- Light shield for one half of a sensor board's nose. It lies between the board's underside and two infrared emitters, whose phototransistors sit above the same spots.
- Positions are given as distance out from the robot's centreline, then ahead of the axle.
- Diagonal emitter: joints centred at 5.5, 43.5; looks 45 degrees outward.
- Side emitter: joints centred at 16.5, 44.5; looks straight outward.
- At each place the joints form a row square to the view, the outer ones 5.2 apart. They stand proud of the board.
- Each can starts 1.5 from its row, is 5.4 across at its base, and leaves 0.7 to the board. Its lens ends 7.4 from the row.
- The board's front edge lies 51 ahead as far as 22.9 out, then slants back to 44, 36.2.
- Each robot takes a left and a right one: 800 a year.

One piece can shield both emitters, which saves handling a second scrap of rubber. I cut it from 0.5 black EPDM sheet, thin enough for the 0.7 under the cans, and glue it to the board.

The solder joints shape the outline. Beside the diagonal emitter the edge runs at 45 degrees, 1.6 ahead of the joints. The side emitter's row lies in the middle of the mat, so it gets a notch 4.5 wide, open to the rear. The notch ends 1.6 outward of the joints, just where the can begins, and leaves a 2 mm strip along the nose that holds the piece together.

The mat reaches from 2 to 31.5 out, well past the side emitter's lens, and from 41 ahead to the board's front edge, whose slant trims its outer corner. Left and right are the same piece turned over, with a 4 mm gap between them. Laser cutting makes the notch at no tooling cost.

The model, in CadQuery:

```python
"""Nose mat, the left one, in its place on the robot.

x runs outward from the centreline; y is 0 at the axle and negative ahead of it. The face at z = MAT_T lies against the board.
"""

import math
import cadquery as cq

OVERALL_W = 88
SENSOR_REAR, SENSOR_SHOULDER, SENSOR_SLANT = -28, -36.2, 35
SENSOR_FRONT = -51
DIAGONAL_PAIR = (5.5, -43.5, 45)
SIDE_PAIR = (16.5, -44.5, 90)
MAT_T = 0.5
MAT_SET_BACK = 1.6
NOSE_MAT_W, NOSE_MAT_REAR = 63, -41  # width over the left and the right mat together, and the rear edge
NOSE_MAT_GAP = 4
NOSE_MAT_NOTCH = 4.5  # clears the side pairs' solder joints


def sensor_outline():
    nose = OVERALL_W / 2 - (SENSOR_SHOULDER - SENSOR_FRONT) / math.tan(math.radians(SENSOR_SLANT))
    half = [(nose, SENSOR_FRONT), (OVERALL_W / 2, SENSOR_SHOULDER), (OVERALL_W / 2, SENSOR_REAR)]
    return half + [(-x, y) for x, y in half[::-1]]


def nose_mat_outline():
    diagonal = DIAGONAL_PAIR[0] - DIAGONAL_PAIR[1] + MAT_SET_BACK * math.sqrt(2)  # x - y along the edge ahead of the diagonal pair's joints
    x, y = SIDE_PAIR[0] + MAT_SET_BACK, SIDE_PAIR[1] - NOSE_MAT_NOTCH
    notch = [(diagonal + NOSE_MAT_REAR, NOSE_MAT_REAR), (x - NOSE_MAT_NOTCH, NOSE_MAT_REAR), (x - NOSE_MAT_NOTCH, y), (x, y), (x, NOSE_MAT_REAR)]
    tip = [(NOSE_MAT_GAP / 2, NOSE_MAT_GAP / 2 - diagonal), (NOSE_MAT_GAP / 2, SENSOR_FRONT)]
    return [(NOSE_MAT_W / 2, SENSOR_FRONT), (NOSE_MAT_W / 2, NOSE_MAT_REAR), *notch[::-1], *tip]


sensor = cq.Workplane("XY").polyline(sensor_outline()).close().extrude(MAT_T)
mat = cq.Workplane("XY").polyline(nose_mat_outline()).close().extrude(MAT_T).intersect(sensor)

result = mat
```
